- Floor of a talking android bust: everything stands on it, and its weight steadies the bust. It may weigh up to 3 kg.
- Datum: the neck axis; x forward, y left, mm.
- Shoulder shell above: its foot runs from x = 112 to −130 and y = ±232, with corners of radius 110 in front and 130 behind. M4 screws at (105, ±70), (−105, ±90), (5, ±225).
- Neck housing: four M4 on a 40.5 circle, at 45°. A 17.5 mm cap turns in the plate's middle.
- Turn servo's posts: M3 at x = −57 and −47, y = −14 and 34. Cable clip: M3 at (74, 20).
- Loudspeaker bracket: M4 at (−45, 56), (−25, 56).
- Two hatches from below: M4 at x = −52 and 62, y = ±73 and ±163. A 104 × 80 board with corners of radius 2 must pass the left one, a hand the right.
- Plinth bolts from below: M5 at (45, ±190), (−35, ±190).
- Feet: four, 20 mm across and 6 high, glued under the plate at (90, ±115), (−95, ±115).
- Load: a 15 N head, up to 62 mm off the axis. Indoors. Six a year.

The plate must be heavy, flat and full of threads, so I cut it from 4 mm mild steel by laser, then drill and tap it in a jig. It weighs about 2.5 kg; aluminium of that thickness would weigh 0.85 kg and steady little. Four millimetres gives M4 nearly six threads and M5 five, so no nuts are needed where a hand can't reach.

The outline follows the shell's foot. Each hatch opening is 116 × 92 mm, 6 mm larger than the board on every side. Its corners have an 18 mm radius, which leaves metal for the hatch screws: from thread to opening there are 4 mm. The board's own corners still pass with 1.9 mm to spare.

A 20 mm hole in the middle clears the turning cap by 1.25 mm all round and lets a key reach its screw. Powder coat keeps rust off, with the threads masked.

The model, in CadQuery:

```python
"""Base plate."""

import math
import cadquery as cq

BASE_T = 4
BENCH_HOLES = [(x, y) for x in (45, -35) for y in (-190, 190)]
HATCH_AT = (5, 118)
HATCH = (116, 92, 18)
HATCH_PITCH = (114, 90)
HOUSING_PCD = 40.5
FLOOR_GRIP = (74, 20)
TURN_SERVO_X = -52
SERVO_OFFSET, SERVO_PITCH, SERVO_ROWS = 10, 48, (-5, 5)
SPEAKER_AT = (-35, 0, 112)
SPEAKER_LEG_Y = 42
SPEAKER_FOOT = 20
BUST_FLANGE = [(112, -232, 110), (112, 232, 110), (-130, 232, 130), (-130, -232, 130)]
BUST_SCREWS = [(105, -70), (105, 70), (-105, -90), (-105, 90), (5, -225), (5, 225)]


def polar(r, angle):
    return r * math.cos(math.radians(angle)), r * math.sin(math.radians(angle))


def square(x, y, long, wide):
    return [(x + i * long / 2, y + j * wide / 2) for i in (-1, 1) for j in (-1, 1)]


def hatch_screws(side):
    return square(HATCH_AT[0], side * HATCH_AT[1], *HATCH_PITCH)


HOUSING_HOLES = [polar(HOUSING_PCD / 2, 45 + 90 * k) for k in range(4)]
SPEAKER_FEET = [(SPEAKER_AT[0] + way_ * 10, SPEAKER_LEG_Y + SPEAKER_FOOT - 6) for way_ in (-1, 1)]
# The turning servo lies with its length along y
TURN_SERVO_HOLES = [(TURN_SERVO_X - row, SERVO_OFFSET + way_ * SERVO_PITCH / 2) for way_ in (-1, 1) for row in SERVO_ROWS]


def base_holes():
    """Tapped holes and plain holes of the base plate, as (diameter, points)."""
    threads = [
        (4, HOUSING_HOLES + BUST_SCREWS + SPEAKER_FEET + hatch_screws(1) + hatch_screws(-1)),
        (5, BENCH_HOLES),
        (3, TURN_SERVO_HOLES + [FLOOR_GRIP]),
    ]
    return threads + [(20, [(0, 0)])]


def make_base_plate():
    front, back = BUST_FLANGE[0], BUST_FLANGE[2]
    plate = (
        cq.Workplane("XY")
        .polyline([corner[:2] for corner in BUST_FLANGE])
        .close()
        .extrude(BASE_T)
        .edges("|Z and >X")
        .fillet(front[2])
        .edges("|Z and <X")
        .fillet(back[2])
    )
    openings = (
        cq.Workplane("XY")
        .pushPoints([(HATCH_AT[0], side * HATCH_AT[1]) for side in (1, -1)])
        .rect(HATCH[0], HATCH[1])
        .extrude(BASE_T)
        .edges("|Z")
        .fillet(HATCH[2])
    )
    plate = plate.cut(openings)
    for d, points in base_holes():
        plate = plate.faces(">Z").workplane(origin=(0, 0, BASE_T)).pushPoints(points).hole(d)
    return plate


result = make_base_plate()
```
